Please design the foot of an outdoor high-voltage arrester, a 40 kg column that stands upright on a steel pedestal. We need 2,000 a year.

Take the pedestal's top and the column's axis as datum. The pedestal has three M12 bolts on a 200 mm circle, 120° apart. The column sits on a flat earth plate 110 mm across. One M20 bolt from below pulls it down with 70 kN; under your part it needs 25.5 mm for head and washers, the widest 80 mm across, and must clear the pedestal. An 8 mm grooved pin is pressed in 56 mm from the axis, in line with one pedestal bolt. Midway between two pedestal bolts, keep the space under the earth plate's tab free for an M12 bolt 100 mm from the axis.

The conductor pulls with 540 N, 1,319 mm above the pedestal, from any side. Sites are coastal, down to -45 °C.

The pull gives 0.71 kN m at the pedestal, so the worst of three feet carries 0.71 / (1.5 × 0.1 m) = 4.75 kN. I make a tripod from one laser-cut plate of S355MC, the cold-forming grade, with six bends, which needs no casting pattern and no welds.

The plate is 8 mm thick. At the edge of the 80 mm washer the foot's force has a 60 mm lever on a 121 mm wide section: 220 MPa, against a yield of 355. At 6 mm it would be 390 MPa. The legs taper from 98 mm at the deck to 64 mm at the feet.

The deck's top is at 56 mm, which leaves 22.5 mm under the bolt head. All bends share a 10 mm inside radius, wide enough to form cold. The 14 mm foot holes start 5 mm from a bend and the pin hole touches one, so they are drilled after bending. Hot-dip zinc protects the part on the coast.

The model, in CadQuery:

```python
"""Base."""

from math import cos, pi, radians, sin
import cadquery as cq

BASE_T, BASE_H = 8, 56
BEND_R = 10  # inside; wide enough for the plate to bend cold
BEND_K = 0.43
LEG_ANGLES = (270, 30, 150)
LEG_OUT, FOOT_TIP = 78, 117  # from the axis
LEG_W, FOOT_W = 98, 64
BOLT_CIRCLE, FOOT_HOLE = 200, 14  # three-bolt arrester pattern, M12
DECK_R = LEG_OUT - BASE_T - BEND_R
FOOT_R = LEG_OUT + BEND_R
LEG_STRAIGHT = BASE_H - 2 * (BASE_T + BEND_R)
BEND_LENGTH = pi / 2 * (BEND_R + BEND_K * BASE_T)
LEG_LENGTH = 2 * BEND_LENGTH + LEG_STRAIGHT
PIN_D = 8
PIN_R = 56
CLEAR_HOLE = 21


def leg():
    """One leg along +x: down from the deck and out to its foot, tapering evenly through both bends."""
    mid = BEND_R + BASE_T / 2
    turns = [radians(a) for a in range(0, 91, 15)]
    # stations on the plate's middle: x, z, slope, developed length
    upper = [(DECK_R + mid * sin(a), BASE_H - BASE_T - BEND_R + mid * cos(a), a, BEND_LENGTH * a * 2 / pi) for a in turns]
    lower = [(DECK_R + FOOT_R - x, BASE_H - z, a, LEG_LENGTH - s) for x, z, a, s in reversed(upper)]
    body = cq.Workplane("XY")
    for stations in (upper, [upper[-1], lower[0]], lower):
        sections = [
            cq.Workplane(cq.Plane((x, 0, z), (0, 1, 0), (cos(a), 0, -sin(a))))
            .rect(LEG_W + (FOOT_W - LEG_W) * s / LEG_LENGTH, 2 * BASE_T)
            .val()
            for x, z, a, s in stations
        ]
        loft = cq.Workplane(obj=cq.Solid.makeLoft(sections))
        body = body.union(loft) if body.solids().size() else loft
    plate = (
        cq.Workplane("XZ")
        .moveTo(0, BASE_H)
        .lineTo(DECK_R, BASE_H)
        .tangentArcPoint((LEG_OUT, BASE_H - BASE_T - BEND_R), relative=False)
        .lineTo(LEG_OUT, BASE_T + BEND_R)
        .tangentArcPoint((FOOT_R, BASE_T), relative=False)
        .lineTo(FOOT_TIP, BASE_T)
        .lineTo(FOOT_TIP, 0)
        .lineTo(FOOT_R, 0)
        .tangentArcPoint((LEG_OUT - BASE_T, BASE_T + BEND_R), relative=False)
        .lineTo(LEG_OUT - BASE_T, BASE_H - BASE_T - BEND_R)
        .tangentArcPoint((DECK_R, BASE_H - BASE_T), relative=False)
        .lineTo(0, BASE_H - BASE_T)
        .close()
        .extrude(LEG_W, both=True)
    )
    toe = (
        cq.Workplane("XY")
        .moveTo(FOOT_R, -FOOT_W / 2)
        .threePointArc((FOOT_TIP, 0), (FOOT_R, FOOT_W / 2))
        .close()
        .moveTo(BOLT_CIRCLE / 2, 0)
        .circle(FOOT_HOLE / 2)
        .extrude(BASE_T)
    )
    return body.intersect(plate).union(toe)


one_leg = leg()
corners = [
    (
        DECK_R * cos(radians(a)) - side * LEG_W / 2 * sin(radians(a)),
        DECK_R * sin(radians(a)) + side * LEG_W / 2 * cos(radians(a)),
    )
    for a in LEG_ANGLES
    for side in (-1, 1)
]
base = (
    cq.Workplane("XY", origin=(0, 0, BASE_H - BASE_T))
    .polyline(corners)
    .close()
    .moveTo(0, 0)
    .circle(CLEAR_HOLE / 2)
    .extrude(BASE_T)
)
for a in LEG_ANGLES:
    base = base.union(one_leg.rotate((0, 0, 0), (0, 0, 1), a))
base = base.cut(cq.Workplane("XY").moveTo(0, -PIN_R).circle(PIN_D / 2).extrude(2 * BASE_H))

result = base
```
